- 400 a year, for left and right windows alike.
- The part is the upright on the opening side of a small hinged window. Datum: mid-height of the window.
- The window's opening is 520 mm high.
- Two horizontal frame rails, 30 x 20 mm, butt against its inner edge at ±242 mm. Each has an M5 thread in the centre of its end, 15 mm deep.
- A 4 mm pane enters the same edge by 6 mm.
- Outside: a bow handle on two M5 screws, 70 mm apart, at +5 and -65 mm.
- Inside: a glued steel strike, 20 x 24 mm, at +235 mm. It meets a magnet that pulls 30 N and stands 21.5 mm behind the window's outer face, the strike being 1.5 mm thick.
- The outer edge faces a post, so no screw head may stand out there.

The stile needs a pane groove, hidden corner screws and a thickness of 21.5 - 1.5 = 20 mm. A 30 x 20 mm extruded section in 6063 brings all of it: a groove 4.4 mm wide and 7 mm deep on the inner edge, and a channel 10 mm wide and 6 mm deep on the outer one.

The bar is sawn to 514 mm, which leaves 3 mm at each end of the opening. At ±242 mm, 5.5 mm holes cross its width. The M5 screws' heads disappear in the channel, and a 35 mm screw reaches 11 mm into the rail.

The handle's two M5 threads go right through the 20 mm thickness. Either face can therefore be the outside, and one part serves both hands. Two small cavities lie beside the groove. Anodising finishes it; the strike needs no machining.

The part in build123d (millimetres):

```python
"""Short handle stile."""

from build123d import *

PX = Vector(1, 0, 0)
PY = Vector(0, 1, 0)
SIDES = (-1, 1)
CUT = Mode.SUBTRACT
PITCH = {3: 0.5, 4: 0.7, 5: 0.8, 6: 1, 8: 1.25, 16: 2}
CLEAR = {3: 3.4, 4: 4.5, 5: 5.5, 6: 6.6, 8: 9}
PROFILE = 40
HOOD_TOP = 1660
MID_RAIL_Z = 1080
TOP_RAIL_Z = HOOD_TOP - PROFILE / 2
SASH_W, SASH_T, SASH_GROOVE, SASH_GAP = 30, 20, 7, 3
SHORT_SASH_Z = (MID_RAIL_Z + PROFILE / 2, TOP_RAIL_Z - PROFILE / 2)
HANDLE_PITCH = 70
HANDLE_DROP = 30
PANE = 4


def both(half):
    return (-half, half)


def span(pair):
    return pair[1] - pair[0]


def rods(d, points, way, length, mode=Mode.ADD):
    with Locations(*[Plane(p, z_dir=way) for p in points]):
        Cylinder(d / 2, length, align=(Align.CENTER, Align.CENTER, Align.MIN), mode=mode)


def holes(d, points, way, depth):
    rods(d, points, way, depth, CUT)


def sash_section():
    """Door profile: the pane's groove toward +x, a channel for screw heads toward -x."""
    with BuildSketch() as section:
        RectangleRounded(SASH_W, SASH_T, 1.5)
        with Locations((SASH_W / 2, 0)):
            Rectangle(2 * SASH_GROOVE, PANE + 0.4, mode=CUT)
        with Locations((-SASH_W / 2, 0)):
            Rectangle(12, 10, mode=CUT)
        Circle((5 - PITCH[5]) / 2, mode=CUT)
        with Locations(*[(9, s * 6.2) for s in SIDES]):
            Rectangle(8, 4, mode=CUT)
    return section.sketch


def stile(opening, threads):
    length = span(opening) - 2 * SASH_GAP
    extrude(sash_section(), length / 2, both=True)
    holes(CLEAR[5], [(-SASH_W / 2, 0, s * (length - SASH_W) / 2) for s in SIDES], PX, SASH_W)
    holes(5, [(0, -SASH_T / 2, z) for z in threads], PY, SASH_T)


with BuildPart() as part:
    stile(SHORT_SASH_Z, [z - HANDLE_DROP for z in both(HANDLE_PITCH / 2)])

result = part.part
```
